A quadcopter's camera is 20 mm wide and hangs between two flat side plates whose inner faces are 27 mm apart. Fill the space on each side so that the camera sits centred, turns under a fingertip while its screws are slack, and stays put once they are tight. Some softness is welcome, since the craft crashes and vibrates.

From the tilt pivot, with the camera level, its side reaches 2.5 mm back, 9.5 mm forward, 8.3 mm up and 14.7 mm down. The top and bottom edges are rounded by 1.5 mm, which leaves a flat 20 mm high. Seen from the side, the upper rear corner has a radius of 1.5 mm and the lower rear one 5 mm. With the lens tilted up 15 degrees, the least of its range, that lower corner passes only 0.4 mm above the frame's main plate, so the part must not stand out past it. Two M2 screws pass through the space into the camera, at the pivot and 6 mm above it. The part moves with the camera and rubs on the side plate, over a range of 30 degrees. We need 600 a year, and they should not fall out when the cage is opened.

The space is (27 − 20) / 2 = 3.5 mm a side. A hard spacer of that size would rattle or bind with the tolerances of the plates. EPDM rubber, 3.6 mm thick with its adhesive, is squeezed by 0.1 mm: enough to centre the camera and give it some drag, little enough to turn by hand. Tightening the screws presses it harder, and friction holds the angle. In a crash it can slip before something breaks.

The insert spans the camera's side, 12 × 23 mm, for friction, and is stuck to its flat, so it stays in place when the cage opens. It is cut from sheet, and only one face is sticky. With 1 mm front corners and one pair of holes it would fit the left side only, and 300 of the 600 would need the adhesive on the opposite face. So it is symmetrical front to rear: the camera's own rear radii, 1.5 mm above and 5 mm below, are repeated at the front, and a second pair of holes lies 7 mm ahead of the first. All 600 are alike, with the adhesive on the face at z = 0; on the right side the second pair takes the screws. This gives up 18 of 257 mm² of rubber, or 7%. The four holes are 2.8 mm, so the M2 screws pass with 0.4 mm all round and don't wind up the rubber as they turn.

The model, in OpenSCAD:

```openscad
// Camera insert. A cheek that fills the room between the camera's side and the cage.
//
// Drawn lying flat, for the left side: the origin is on the tilt pivot at the camera's face, x runs to the rear, y up and z out to the side plate.
// The face at z = 0 is sticky. On the right side x runs to the front, and the second pair of holes takes the screws.

$fn = 96;

POST_L = 21;
BAY = POST_L;
RAIL_T = 3;
X_RAIL = BAY / 2;
X_SIDE = X_RAIL + RAIL_T;
SLOT_R = 6;
CAMERA_W = 20;
CAMERA_H = 23;
CAMERA_BACK = 2.5;
CAMERA_NECK = 9.5;
LENS_DROP = 3.2;
CAMERA_TOP = CAMERA_H / 2 - LENS_DROP;
CAMERA_BOTTOM = -CAMERA_H / 2 - LENS_DROP;
INSERT_SIDE = [
    [CAMERA_BACK, CAMERA_TOP, 1.5],
    [-CAMERA_NECK, CAMERA_TOP, 1.5],
    [-CAMERA_NECK, CAMERA_BOTTOM, 5],
    [CAMERA_BACK, CAMERA_BOTTOM, 5]
];  // symmetrical, to fit both sides
SECOND_X = CAMERA_BACK - CAMERA_NECK;  // the second pair of holes mirrors the first
INSERT_SQUEEZE = 0.1;
INSERT_HOLE = 2.8;
INSERT_T = X_SIDE - CAMERA_W / 2 + INSERT_SQUEEZE;  // 3.6 mm sheet with its adhesive
eps = 0.01;

// The face inside the four corners [x, y, radius] of an upright rectangle.
module outline(corners) {
    middle = (corners[0] + corners[2]) / 2;
    hull()
        for (c = corners)
            translate([c.x - sign(c.x - middle.x) * c[2], c.y - sign(c.y - middle.y) * c[2]])
                circle(r = c[2]);
}

module cheek() {
    difference() {
        linear_extrude(height = INSERT_T)
            outline(INSERT_SIDE);
        for (x = [0, SECOND_X], y = [0, SLOT_R])
            translate([x, y, -eps])
                cylinder(h = INSERT_T + 2 * eps, d = INSERT_HOLE);
    }
}

cheek();
```
